We need the upright pin on which the leg section of a treatment table swings 15° each way. Heights are from the top face of the yoke's upper plate.

The upper plate is 10 mm thick with a 30 mm bore. The lower plate spans -103 to -113. In it slides a sleeve of 30 mm bore, from -100 to -115, which pushes up on the lower of two taper bearings. These have 30 mm bores, and their rollers' middles are at -21 and -91. Whatever holds the pin must press on the sleeve's lower face, through a 3 mm washer, and so set the bearings' play.

The pin goes in from above, after the bearings' housing is in place, and must be kept from turning from above during tightening. A flexible flap hangs 11 mm over the upper plate. The section brings a bending moment of up to 1.9 kN m. Dry, indoors; 120 a year.

Plates 103 mm apart turn 1.9 kN m into 18.4 kN at each. The lower rollers sit 17 mm from the plate's middle, which bends the pin with about 317 N m. At 30 mm diameter that is 120 MPa, comfortable for C45. It is turned and threaded in one chucking, so thread and seat are true to each other, then zinc-plated.

A head of 44 mm bears on the upper plate. It is 8 mm high to stay under the flap, and two 5 mm holes in its top take a pin spanner.

The 30 mm body is 112 mm long and ends 3 mm inside the sleeve. The nut then always draws on the sleeve and never on the pin's shoulder, which would leave the bearings loose. Below comes an M20 thread with an undercut; the pin ends 148 mm under its head, enough for washer and locking nut.

The part in build123d (millimetres):

```python
"""Kingpin."""

import math
from build123d import *

PLATE = 10
KING_D = 30
KING_TOP, KING_BOTTOM = 392, 299  # the faces between which the housing turns
KING_HEAD_D, KING_HEAD_H, KING_THREAD, KING_THREAD_L = 44, 8, 20, 36
KING_SLEEVE_Z = KING_BOTTOM - PLATE - 2
SIDES = (-1, 1)


def tan(degrees):
    return math.tan(math.radians(degrees))


def outline(*corners):
    """A polygon through (x, y) or (x, y, corner radius)."""
    with BuildSketch() as shape:
        Polygon(*[c[:2] for c in corners], align=None)
        for x, y, r in (c for c in corners if len(c) == 3):
            fillet(shape.vertices().sort_by_distance((x, y, 0))[0], r)
    return shape.sketch if shape.faces()[0].normal_at().Z > 0 else Sketch() + -shape.faces()[0]


def turned(*profile):
    """A round piece about z from its half section (radius, z) or (radius, z, corner radius)."""
    with BuildPart() as piece:
        with BuildSketch(Plane.XZ):
            add(outline(*profile))
        revolve(axis=Axis.Z)
    return piece.part


KING_BODY = KING_TOP + PLATE - KING_SLEEVE_Z - 3

r, t, head, end = (KING_D - 0.02) / 2, KING_THREAD / 2, KING_HEAD_D / 2, -KING_BODY - KING_THREAD_L
with BuildPart() as piece:
    add(turned((0, end), (t - 2, end), (t, end + 2), (t, -KING_BODY - 5), (t - 2, -KING_BODY - 5), (t - 2, -KING_BODY), (r - 1, -KING_BODY), (r, 1 - KING_BODY),
               (r, 0), (head, 0), (head, KING_HEAD_H - 1), (head - 1, KING_HEAD_H), (0, KING_HEAD_H)))
    with Locations(*[(s * 14, 0, KING_HEAD_H) for s in SIDES]):  # for a pin spanner
        add(turned((0, 0), (0, -4 - 2.5 / tan(59)), (2.5, -4), (2.5, 0)), mode=Mode.SUBTRACT)

result = piece.part
```
